Each camera eye of a robot head turns ±25.5° about an upright Ø4 mm motor shaft and needs a sliding support, so that the shaft only centres and turns it. The eye weighs 0.34 kg, and its centre of mass lies 25 mm outward from the shaft, because its second motor hangs there. It also lies about 3 mm forward of the shaft and 37 mm above the eye's underside, and the head tilts 30° up and down.

The support fits a 1 mm gap between the eye's flat aluminium base and the flat aluminium platform. A Ø3 mm pin passes down through the gap, 28 mm outward from the shaft, and moves with the eye. The platform ends 37.5 mm outward and 28 mm forward. Behind the shaft, 27° toward the inner side, a sensor's foot starts 18.6 mm from the shaft. Two are needed a year; they run dry.

A round washer small enough to miss the sensor would end well short of the centre of mass. The eye would then tip over its edge and bend the shaft with at least 0.34 × 9.81 × (0.025 − 0.0186) = 0.02 N·m. So the support is pear-shaped: 14 mm radius around the shaft, growing into a 17 mm lobe that reaches 34 mm outward. With the head level, the weight then falls inside the supported area.

With the head 30° down it does not. The weight then falls 37 × tan 30° = 21 mm further forward, which is up to 11 mm outside the lobe when the eye is turned, and bends the shaft with about 0.34 × 9.81 × cos 30° × 0.011 = 0.03 N·m. A wider lobe cannot cure this, as the weight then falls ahead of the platform too. The shaft then does more than centre and turn the eye: it also takes a side load of 0.34 × 9.81 × sin 30° = 1.7 N. At the gearbox's boss, 4 mm below the eye, this raises the moment to about 0.03 + 1.7 × 0.004 = 0.04 N·m. The designer who chooses the motor that turns the eye is therefore asked for one whose gearbox shaft is rated for 0.04 N·m and 1.7 N together at the boss. The disc keeps its shape with such a motor.

The lobe must stay under the centre of mass as the eye turns. A 3.2 mm hole for the pin makes the disc travel with the eye, and a 4.4 mm hole leaves the shaft free. No other fastening is needed, as the disc is trapped between the two faces.

Acetal slides dry on aluminium with little friction. It is laser-cut from 1 mm sheet, so the sheet itself gives the thickness and both flat faces.

CAD program (CadQuery, mm):

```python
"""Thrust disc, as it lies under the eye: the shaft's axis is x = y = 0, outward is -y, and the platform's face is z = -10."""

from math import asin, cos, degrees, radians, sin
import cadquery as cq


def polar(r, angle):
    return r * cos(radians(angle)), r * sin(radians(angle))


EYE_STOP_D = 3
PLATFORM_Z = -10
EYE_SHAFT_D = 4
EYE_FOOT = PLATFORM_Z + 1
DISC_R, DISC_LOBE_R, DISC_BORE, DISC_PIN_HOLE = 14, 17, EYE_SHAFT_D + 0.4, EYE_STOP_D + 0.2  # the thrust disc turns with the eye and reaches out past its centre of mass
AZIMUTH_STOP_R = 28


def pear(r0, r1, apart, plane):
    """Two circles and their tangents: r0 about the origin, r1 further along +v."""
    lean = degrees(asin((r0 - r1) / apart))
    (u0, v0), (u1, v1) = polar(r0, lean), polar(r1, lean)
    return (
        cq.Workplane(plane)
        .moveTo(-u0, v0)
        .threePointArc((0, -r0), (u0, v0))
        .lineTo(u1, apart + v1)
        .threePointArc((0, apart + r1), (-u1, apart + v1))
        .close()
    )


disc = pear(
    DISC_R, DISC_LOBE_R, DISC_LOBE_R, cq.Plane((0, 0, PLATFORM_Z), (-1, 0, 0), (0, 0, 1))
).extrude(EYE_FOOT - PLATFORM_Z)
for y, d in ((0, DISC_BORE), (-AZIMUTH_STOP_R, DISC_PIN_HOLE)):
    disc = disc.faces(">Z").workplane(origin=(0, y, EYE_FOOT)).hole(d)

result = disc
```
